- The fixed half of a gripper that takes printed sheets by one edge. It slides under the edge, and a pad presses the sheet onto it.
- Datum: the middle of the end face of a 20 x 20 mm arm, which has an M5 thread there.
- The sheet rests 52 mm below the datum. The pad is 20 mm across, and its axis is 21 mm beyond the arm's end.
- The sheet's edge waits 5 mm or more above a table. The jaw must pass 1 mm above the table, and under the edge without catching it.
- It must adjust 2 mm up and down and stay square to the arm. A 4 mm plate on the arm's top has an opening 10.2 mm wide in line with the jaw.
- Load: 41 N from the pad.
- Ink and solvent are about. 400 a year.

Between the table's 1 mm gap and an edge at 5 mm there are 4 mm, so the tongue is 3 mm thick. One strip of 304, 22 mm wide, is laser cut and folded once. It hangs down the arm's end and turns out under the pad. Stainless needs no coating that ink or solvent could lift.

The nose is a half circle of 11 mm radius about the pad's axis, with both edges rounded by 1 mm so that it slides under the sheet.

An upright slot for the M5 screw gives the 2 mm of setting each way. A 10 mm tab on top stands in the plate's opening and stops the jaw from turning. It still reaches 2 mm into the plate at the lowest setting.

The pad's 41 N acts 19.5 mm from the upright's middle, 800 N·mm. Beside the slot 16.5 mm of width remain, and the stress is about 32 MPa.

The model, in OpenSCAD:

```openscad
// Lower jaw. Both edges of the nose are rounded.

$fn = 96;

CLEAR_5 = 5.5;
GRID = 40;
SMALL_GRID = 20;
DECK_Z = 850;
RAIL_Z = DECK_Z + 2 * GRID;
BLOCK_H = 30;
RISER_H = 30;
BEAM_TOP_Z = RAIL_Z + BLOCK_H + RISER_H;
ARM_Z = BEAM_TOP_Z + SMALL_GRID / 2;
ARM_TOP_Z = BEAM_TOP_Z + SMALL_GRID;
TIP_PLATE_T = 4;
CYLINDER_OUT = 21;
ROD_DOWN = 24;
UPPER_JAW_H = 25;
PAD_T = 3;
JAW_OPENS = 10;
// the blunt tongue runs under the sheet's edge, which the press's pins lift 5 to 10 off its table
LOWER_JAW_T = 3;
LOWER_JAW_W = 22;
NOSE_ROUND = 1;
JAW_SET = 2;
JAW_TAB = 10;
JAW_Z = ARM_TOP_Z - ROD_DOWN - UPPER_JAW_H - PAD_T - JAW_OPENS;  // the face that the sheet lies on
eps = 0.01;

half = LOWER_JAW_T / 2;
shoulder = SMALL_GRID / 2 - JAW_SET;
level = JAW_Z - ARM_Z - half;

function arc(centre, r, from, to, steps = 24) =
    [for (i = [0 : steps])
        let (a = from + (to - from) * i / steps)
        centre + r * [cos(a), sin(a)]];

// Sheet of thickness t, bent from the arm into the tongue; inside radius t.
module folded(t, width) {
    centre = [2 * t, level - t / 2 + 2 * t];
    rotate([90, 0, 0])
        linear_extrude(width, center = true)
            polygon(concat(
                [[t, shoulder], [0, shoulder]],
                arc(centre, 2 * t, 180, 270),
                [[CYLINDER_OUT, level - t / 2], [CYLINDER_OUT, level + t / 2]],
                arc(centre, t, 270, 180)
            ));
}

// The nose is a half circle about the cylinder's axis, with both edges rounded.
module nose() {
    translate([CYLINDER_OUT, 0, level])
        rotate_extrude()
            hull() {
                translate([0, -half])
                    square([LOWER_JAW_W / 2 - NOSE_ROUND, LOWER_JAW_T]);
                for (s = [-1, 1])
                    translate([LOWER_JAW_W / 2 - NOSE_ROUND, s * (half - NOSE_ROUND)])
                        circle(NOSE_ROUND);
            }
}

module tab() {
    translate([0, -JAW_TAB / 2, shoulder - eps])
        cube([LOWER_JAW_T, JAW_TAB, SMALL_GRID / 2 + TIP_PLATE_T - shoulder + eps]);
}

module slot() {
    hull()
        for (z = [-JAW_SET, JAW_SET])
            translate([-eps, 0, z])
                rotate([0, 90, 0])
                    cylinder(d = CLEAR_5, h = LOWER_JAW_T + 2 * eps);
}

// The origin is the middle of the arm's end.
module lower_jaw() {
    difference() {
        union() {
            folded(LOWER_JAW_T, LOWER_JAW_W);
            nose();
            tab();
        }
        slot();
    }
}

lower_jaw();
```
